This is the base of a 23 g quadcopter: it carries motors, cell and board, and stands on the floor. Datum: body centre at floor level, nose +y, mm.

- Motors: 6.0 across, 15 long, at (±33, ±33), undersides at 7.6. Two 0.6 leads leave each underside and run inward at 16.7.
- Cell: 17 x 26 x 7, underside 1.7, nose at y 13; slides in from the rear by hand. A 12 x 11 x 4 foam pad above, at y 2.5, is squeezed by 1.05 and slopes 5° down forwards.
- Board: underside 14.0, 0.8 thick. Holes: 1.4 at x ±11.4; 1.2 at 21.2 out on the front right and rear left arms. Aerial joint below it at (5.6, -2.6). Rear socket 9.4 wide, mouth y -21.4.
- Upper shell: meets at 18.0, wall 0.9; arms 7.8 wide, waists 16.1 sideways, 18.2 lengthwise, pods 10 across, lugs 6.0 outboard.
- Guards: grip each pod at 8.0 diameter below 14.3, and the lug's underside at 16.5.
- Screws: 1.2 for plastics, heads 2.3 across and 1.0 high, all from below into the upper shell. Two, 6 long, clamp the board at x ±11.4; one, 8 long, passes through each guard and lug.

Moulds have no slides. 300,000 a year.

One piece has to locate nearly everything, so I mould it in ABS with 0.9 walls, shaped for a straight pull.

Each motor stands on a ledge in a 5.9 cup, 0.1 under the can. Four openings turn the cup's lower part into staves that spring round the can and let air reach it. A 1.5 slit on the inner side lets the leads rise, and a rib across the arm pinches them in a 1.1 slot. The cup narrows into a rounded foot.

The cell's bay is 17.6 wide and made of two straps. They leave 5 mm of tail to grip, and a front window admits a finger. A sloping bridge carries the pad. Its two ribs stop 0.8 above the cell, so a swollen cell meets them before the board. One corner of the bridge is cut away under the aerial's joint.

Rests and two posts carry the board, and two 1.0 pegs locate it. Three ribs and the tips of the lead clips rise 0.8 inside the upper rim to line up the shells.

The model, in CadQuery:

```python
"""Lower shell."""

import math
import cadquery as cq

MOTOR_SQUARE = 66
REACH = MOTOR_SQUARE / math.sqrt(2)
ARMS = {"front right": 45, "rear right": -45, "rear left": -135, "front left": 135}
SEAM = 18  # where the shells meet
UPPER_WALL, LOWER_WALL, DRAFT = 0.9, 0.9, 1.5
LOWER_ROWS = ((0, 3.9, 16.1, 18.2), (-1.2, 3.85, 16.05, 18.15), (-6.6, 1.9, 13.8, 15.7))
BELLY, BELLY_RADIUS, BELLY_ROUND = -6.1, 340, 1.6
BELLY_WINDOW = ((10.4, 2.6), (12.8, 2.6), (13.7, 7.0), (16.1, 11.7), (12.6, 15.4), (10.4, 14.0))  # x, y: under the legs of a motor socket
VENTS = (((22.8, 3.0), (28, 1.8), (33.6, 1.3)), ((36.4, 1.2), (40.8, 1.2)))  # along, across: under the light and beside the motor
VENT_ROUND = 0.8
MOTOR_D = 6.0
MOTOR_SEAT = SEAM - 10.4
POD_R = 5.0
CUP_R, CUP_BAND = (MOTOR_D - 0.1) / 2, 2.8  # the can stands on a ledge; the slit neck and four staves press on it
LUG_AT = 6.0
LUG_WIDTH = 3.4
LUG_BOTTOM = SEAM - 1.5
LUG_ROUND = 0.4
NECK_R, NECK_TOP = 4.0, SEAM - 3.7  # of the cup, where the guard's collar sits
CUP_OUTSIDE = ((POD_R, SEAM), (4.95, SEAM - 1.4), (NECK_R, NECK_TOP), (3.9, MOTOR_SEAT - 0.6), (1.4, 0))  # ends in the foot
CUP_INSIDE = ((4.12, SEAM + 1), (4.05, SEAM - 1.2), (CUP_R + 0.04, NECK_TOP + 0.2), (CUP_R, MOTOR_SEAT + CUP_BAND),
              (CUP_R, MOTOR_SEAT), (2.5, MOTOR_SEAT), (2.45, MOTOR_SEAT - 1.8), (1.05, 1.9))
STAVE_PLAN, STAVE_FOOT_R, STAVE_TOP = ((0, 0.5), (POD_R, 1.1)), 1.1, NECK_TOP - 1.5  # a stave as radius, half width
LEAD_SLOT_WIDTH, LEAD_SLOT_TOP = 1.5, SEAM - 1.6
CLEAR_D = 1.4
RECESS_D = 2.5
POST_D = 4.0
LEAD_IN = 0.3
BOARD_SCREW_X, BOARD_SCREW_SEAT = 11.4, SEAM - 5.2
LOCATOR_WIDTH, LOCATOR_DEPTH, LOCATOR_RISE, LOCATOR_PLAY = 0.9, 0.9, 0.8, 0.15
CLIP_AT, CLIP_THICKNESS, CLIP_SLOT, CLIP_DEPTH = 35, 1.1, 1.1, 1.7
CELL_WIDTH = 17
CELL_LENGTH = 26
CELL_HEIGHT = 7
CELL_Z = 1.7
CELL_TOP = CELL_Z + CELL_HEIGHT
BAY_PLAY, BAY_REAR, BAY_MOUTH = 0.3, -8, -14.4
FINGER_WIDTH, FINGER_FROM, FINGER_TOP = 13.5, 12.5, SEAM - 3.4
BAY_GAP_FROM, BAY_GAP_TO, BAY_GAP_TOP = -5.2, 9.9, CELL_TOP + 2.2
PAD_WIDTH = 12
PAD_LENGTH = 11
PAD_THICKNESS = 4
PAD_Y, PAD_SLOPE, PAD_SQUEEZE = 2.5, 5, 1.05  # the squeeze at its middle
BRIDGE_HEADROOM = 0.8  # a rib at each end of the bridge keeps the cell off the board, and lets it swell so far
BOARD_Z = SEAM - 4
BOARD_THICKNESS = 0.8
BOARD_TOP = BOARD_Z + BOARD_THICKNESS
REST_AT = 21.2
REST_D = 1.8
PEG_D = 1.0
AERIAL_AT = (5.6, -2.6)
AERIAL_ROOM = 1.2  # the bay's bridge keeps so far from the aerial's soldered tail
SOCKET_WIDTH = 9.4
SOCKET_LENGTH = 7.2
SOCKET_MOUTH = -21.4
SOCKET_PLAY = 0.25
SHELF, SHELF_DEPTH, CHEEK_TO = ((6.3, BAY_MOUTH), (6.3, -18.5), (4.4, SOCKET_MOUTH)), 0.9, -19


def on_arm(angle, along, across=0):
    """A point given on the arm that points to that angle."""
    a = math.radians(angle)
    return along * math.cos(a) - across * math.sin(a), along * math.sin(a) + across * math.cos(a)


def both_sides(half):
    """A closed outline from its half on the +y side."""
    return [*((x, -y) for x, y in half), *reversed(half)]


def on_each_arm(part, along=0, angles=tuple(ARMS.values())):
    """Copies of a part that is drawn for an arm along x, at the angles of the arms or at those given."""
    return cq.Workplane().newObject([
        part.val().moved(cq.Location((0, 0, 0), (0, 0, 1), angle) * cq.Location((along, 0, 0))) for angle in angles
    ])


def drafted(outline, height, draft):
    """A solid that rises or falls from a level outline and narrows by the draft; a negative draft widens it."""
    near = outline.val()
    inset = abs(height) * math.tan(math.radians(draft))
    far = near.offset2D(-inset, "intersection")[0].moved(cq.Location((0, 0, height)))
    return cq.Workplane(obj=cq.Solid.makeLoft([near, far]))


def cross(arm, side, end, z):
    """The X-shaped outline: two crossed bars, blended by arcs that leave the side and end waists."""
    outline = cq.Workplane(origin=(0, 0, z)).moveTo(*on_arm(-45, REACH, arm))
    for quarter, waist in enumerate((side, end, side, end)):
        blend = (waist - arm * math.sqrt(2)) / (math.sqrt(2) - 1) + arm
        right, left = 90 * quarter - 45, 90 * quarter + 45
        outline = (
            outline.lineTo(*on_arm(right, blend, arm))
            .threePointArc(on_arm(90 * quarter, waist), on_arm(left, blend, -arm))
            .lineTo(*on_arm(left, REACH, -arm))
            .lineTo(*on_arm(left, REACH, arm))
        )
    return outline.close().val()


def hull(wall=0.0):
    """Body and arms below the seam, lofted and then crowned; with a wall, the room inside."""
    rim, knee, top = LOWER_ROWS
    lean = math.atan2(knee[2] - top[2], abs(top[0] - knee[0]))
    inward = ((1 if wall else 0, wall), (wall * math.tan(lean / 2), wall), (wall * math.sin(lean), wall * math.cos(lean)))
    apex, rim_r = SEAM + BELLY + wall, REACH + POD_R

    def sag(r):
        return apex + BELLY_RADIUS - math.sqrt(BELLY_RADIUS**2 - r**2)

    rows = [cross(*(w - inset for w in widths), SEAM + z + drop)
            for (z, *widths), (drop, inset) in zip((rim, knee, top), inward)]
    crown = (
        cq.Workplane("XZ")
        .moveTo(0, apex)
        .threePointArc((rim_r / 2, sag(rim_r / 2)), (rim_r, sag(rim_r)))
        .lineTo(rim_r, SEAM + 2)
        .lineTo(0, SEAM + 2)
        .close()
        .revolve(360, (0, 0, 0), (0, 1, 0))
    )
    return (
        cq.Workplane(obj=cq.Solid.makeLoft(rows, True))
        .intersect(crown)
        .faces("%SPHERE")
        .edges("%BSPLINE")
        .fillet(BELLY_ROUND - wall)
    )


def turned(profile, rounds=()):
    """A solid about z from its (radius, height) profile; rounds: (number of the corner, radius)."""
    start, end = (0, profile[0][1]), (0, profile[-1][1])
    section = cq.Sketch().polygon([start, *profile, end, start])
    for corner, radius in rounds:
        nearest = cq.selectors.NearestToPointSelector((*profile[corner], 0))
        section = section.reset().vertices(nearest).fillet(radius)
    return cq.Workplane("XZ").placeSketch(section).revolve(360, (0, 0, 0), (0, 1, 0))


def screw_hole(bottom, seat, top):
    """A clearance hole, with a recess below it for the head."""
    return turned(((RECESS_D / 2, bottom), (RECESS_D / 2, seat), (CLEAR_D / 2, seat), (CLEAR_D / 2, top)))


def pod_lug():
    """The lug on the outer side of a pod."""
    outline = cq.Workplane(origin=(0, 0, SEAM)).moveTo(LUG_AT / 2, 0).slot2D(LUG_AT + LUG_WIDTH, LUG_WIDTH)
    return drafted(outline, LUG_BOTTOM - SEAM, DRAFT).faces("<Z").edges().fillet(LUG_ROUND)


def bay(wall):
    """The cell's bay: its room (wall 0), which is open to the rear and to the board, or its outside."""
    front, rear = CELL_LENGTH / 2 + wall, BAY_REAR if wall else BAY_MOUTH + 0.3
    bottom, top = CELL_Z - wall, SEAM + BELLY + wall if wall else BOARD_Z
    outline = (
        cq.Workplane(origin=(0, 0, bottom))
        .moveTo(0, (front + rear) / 2)
        .rect(CELL_WIDTH + 2 * (BAY_PLAY + wall), front - rear)
    )
    box = drafted(outline, top - bottom, -DRAFT)
    if wall:
        box = (
            box.edges()
            .filter(lambda e: e.Center().y > rear + 1 and e.Center().z < SEAM + BELLY)
            .fillet(wall + 0.2)
        )
    return box


def bay_gaps():
    """The openings that leave the bay as two straps, with a stop at each front corner."""
    sides = (
        cq.Workplane()
        .moveTo(0, (BAY_GAP_FROM + BAY_GAP_TO) / 2)
        .rect(2 * CELL_WIDTH, BAY_GAP_TO - BAY_GAP_FROM)
        .extrude(BAY_GAP_TOP, taper=DRAFT)
    )
    finger = (
        cq.Workplane()
        .moveTo(0, FINGER_FROM + FINGER_WIDTH / 2)
        .rect(FINGER_WIDTH, FINGER_WIDTH)
        .extrude(FINGER_TOP, taper=DRAFT)
    )
    return sides.union(finger)


def pad_seat():
    """The middle of the sloping face that the pad is stuck to."""
    return cq.Plane(cq.Location((0, PAD_Y, CELL_TOP - PAD_SQUEEZE + PAD_THICKNESS), (1, 0, 0), -PAD_SLOPE))


def bay_bridge():
    """The pad's seat, between two ribs that span the bay. One corner is open, under the aerial's solder joint."""
    span, end = CELL_WIDTH + 2 * BAY_PLAY + 1.6, PAD_LENGTH / 2 + 0.4
    pitch = 2 * end + LOWER_WALL
    outline = (
        cq.Workplane(origin=(0, 0, CELL_TOP + BRIDGE_HEADROOM))
        .moveTo(0, PAD_Y - 0.2 - pitch / 2)
        .rect(span, LOWER_WALL)
    )
    rib = drafted(outline, PAD_THICKNESS, -1).faces("<Z").edges("|X").chamfer(0.2)
    above = cq.Workplane(pad_seat()).workplane(offset=LOWER_WALL).rect(2 * span, 2 * span).extrude(PAD_THICKNESS)

    x, y = AERIAL_AT[0] - AERIAL_ROOM, AERIAL_AT[1] + AERIAL_ROOM - PAD_Y
    corner = LOWER_WALL / 2
    seat = (
        cq.Workplane(pad_seat())
        .moveTo(PAD_WIDTH / 2, pitch / 2)
        .lineTo(-PAD_WIDTH / 2, pitch / 2)
        .lineTo(-PAD_WIDTH / 2, -pitch / 2)
        .lineTo(x, -pitch / 2)
        .lineTo(x, y - corner)
        .tangentArcPoint((corner, corner))
        .lineTo(PAD_WIDTH / 2, y)
        .close()
        .extrude(LOWER_WALL)
    )
    return rib.union(rib.translate((0, pitch, 0))).cut(above).union(seat)


def tail():
    """The block at the rear waist from which shelf and cheeks are cut."""
    outline = (
        cq.Workplane(origin=(0, 0, SEAM))
        .polyline([*((-x, y) for x, y in SHELF), *reversed(SHELF)])
        .close()
    )
    return drafted(outline, BOARD_Z - SHELF_DEPTH - SEAM, 1)


def cup_slots():
    """Four openings leave a cup as staves, which spring round its motor and let it cool; the leads rise through a slit at the inner side."""
    (_, foot), (length, tip) = STAVE_PLAN
    spread = math.atan2(tip - foot, length)

    def half_angle(radius):
        """Of the opening between two staves, at that radius."""
        return 45 - math.degrees(spread + math.asin(foot * math.cos(spread) / radius))

    inner, outer = STAVE_FOOT_R, POD_R - 0.6
    outline = (
        cq.Workplane(origin=(0, 0, STAVE_TOP))
        .moveTo(*on_arm(-half_angle(inner), inner))
        .lineTo(*on_arm(-half_angle(outer), outer))
        .threePointArc((outer, 0), on_arm(half_angle(outer), outer))
        .lineTo(*on_arm(half_angle(inner), inner))
        .threePointArc((inner, 0), on_arm(-half_angle(inner), inner))
        .close()
    )
    opening = drafted(outline, -STAVE_TOP - 1, -0.6)
    slit = cq.Workplane(origin=(0, 0, LEAD_SLOT_TOP)).moveTo(1.8 - POD_R, 0).rect(2, LEAD_SLOT_WIDTH)
    return drafted(slit, STAVE_TOP - LEAD_SLOT_TOP - 1, -1).union(on_each_arm(opening, 0, (0, 90, 180, 270)))


def lead_clip():
    """A rib across an arm that lies along x: a slot for the leads, and two tips that stand just inside the upper rim."""
    arm, slot = LOWER_ROWS[0][1], CLIP_SLOT / 2
    face = arm - UPPER_WALL - LOCATOR_PLAY
    half = ((slot, SEAM - CLIP_DEPTH), (slot, SEAM - 0.4), (face - 1.2, SEAM + LOCATOR_RISE), (face - LEAD_IN, SEAM + LOCATOR_RISE),
            (face, SEAM), (arm, SEAM), (arm, SEAM + BELLY))
    rib = (
        cq.Workplane("YZ")
        .polyline([*((-y, z) for y, z in half), *reversed(half)])
        .close()
        .extrude(CLIP_THICKNESS, both=True)
    )
    outline = cq.Workplane(origin=(0, 0, SEAM + LOCATOR_RISE)).rect(CLIP_THICKNESS, 10)
    return rib.intersect(drafted(outline, -SEAM, -0.6))


def wall_locator():
    """A rib down the wall, whose tip stands just inside the upper rim; x points inward from the waist."""
    face = UPPER_WALL + LOCATOR_PLAY
    rib = (
        cq.Workplane("XZ")
        .polyline([(LOWER_WALL / 2, SEAM), (face, SEAM), (face + 0.3, SEAM + LOCATOR_RISE), (face + LOCATOR_DEPTH, SEAM + LOCATOR_RISE),
                   (face + LOCATOR_DEPTH + 0.1, SEAM - 4.9), (LOWER_WALL / 2 + 0.1, SEAM - 2)])
        .close()
        .extrude(2 * LOCATOR_WIDTH, both=True)
    )
    outline = cq.Workplane(origin=(0, 0, SEAM + LOCATOR_RISE)).rect(10, LOCATOR_WIDTH)
    return rib.intersect(drafted(outline, -SEAM, -0.6))


# rests, posts and pegs for the board, and the clips
peg = turned(((PEG_D / 2, BOARD_Z), (PEG_D / 2, BOARD_TOP - LEAD_IN), (PEG_D / 2 - LEAD_IN / 2, BOARD_TOP)))
inside = (
    cq.Workplane(origin=(0, 0, BOARD_Z))
    .polarArray(REST_AT, ARMS["front right"], 360, len(ARMS))
    .circle(REST_D / 2)
    .pushPoints([(-BOARD_SCREW_X, 0), (BOARD_SCREW_X, 0)])
    .circle(POST_D / 2)
    .extrude(-3)
    .union(on_each_arm(peg, REST_AT, (ARMS["front right"], ARMS["rear left"])))
    .union(on_each_arm(lead_clip(), CLIP_AT))
    .intersect(hull(LOWER_WALL / 2))
)

shell = (
    hull()
    .union(tail())
    .union(bay(LOWER_WALL))
    .union(on_each_arm(turned(CUP_OUTSIDE, ((1, 1.0), (3, 2.0), (4, 0.8))), REACH))
    .union(on_each_arm(pod_lug(), REACH))
)

# hollow it
shell = shell.cut(hull(LOWER_WALL)).cut(bay(0))
window = cq.Workplane().polyline(list(BELLY_WINDOW)).close().extrude(SEAM).edges("|Z").fillet(VENT_ROUND)
shell = shell.cut(window.mirror("XZ", union=True).mirror("YZ", union=True))
for vent in VENTS:
    opening = cq.Workplane().polyline(both_sides(vent)).close().extrude(SEAM).edges("|Z").fillet(VENT_ROUND)
    shell = shell.cut(on_each_arm(opening))
lug_hole = turned(((CLEAR_D / 2 + 0.05, LUG_BOTTOM), (CLEAR_D / 2, SEAM)))
shell = (
    shell.cut(on_each_arm(turned(CUP_INSIDE), REACH))
    .cut(on_each_arm(cup_slots(), REACH))
    .cut(on_each_arm(lug_hole, REACH + LUG_AT))
)

side, end = LOWER_ROWS[0][2:]
locator = wall_locator()
shell = (
    shell.union(inside)
    .union(on_each_arm(locator, -side, (0, 180)))
    .union(on_each_arm(locator, -end, (-90,)))
    .cut(bay_gaps())
    .union(bay_bridge())
)

# the shelf under the power socket, and the notch over it, which leaves a cheek to each side
over_board = cq.Workplane(origin=(0, 0, BOARD_Z)).rect(100, 100).extrude(SEAM)
socket = (
    cq.Workplane(origin=(0, 0, BOARD_Z))
    .moveTo(0, SOCKET_MOUTH)
    .rect(SOCKET_WIDTH + 2 * SOCKET_PLAY, 2 * SOCKET_LENGTH)
)
mouth = (
    cq.Workplane(origin=(0, 0, BOARD_Z))
    .moveTo(0, CHEEK_TO - SOCKET_LENGTH / 2)
    .rect(2 * SHELF[0][0], SOCKET_LENGTH)
)
notch = drafted(socket, SEAM, -DRAFT).union(drafted(mouth, SEAM, -DRAFT))
shell = shell.union(tail().cut(over_board)).cut(notch)

# the two screws in the middle, with their heads partly sunk: about 0.3 stands proud
shell = shell.cut(on_each_arm(screw_hole(SEAM + BELLY, BOARD_SCREW_SEAT, BOARD_Z), BOARD_SCREW_X, (0, 180)))

result = shell
```
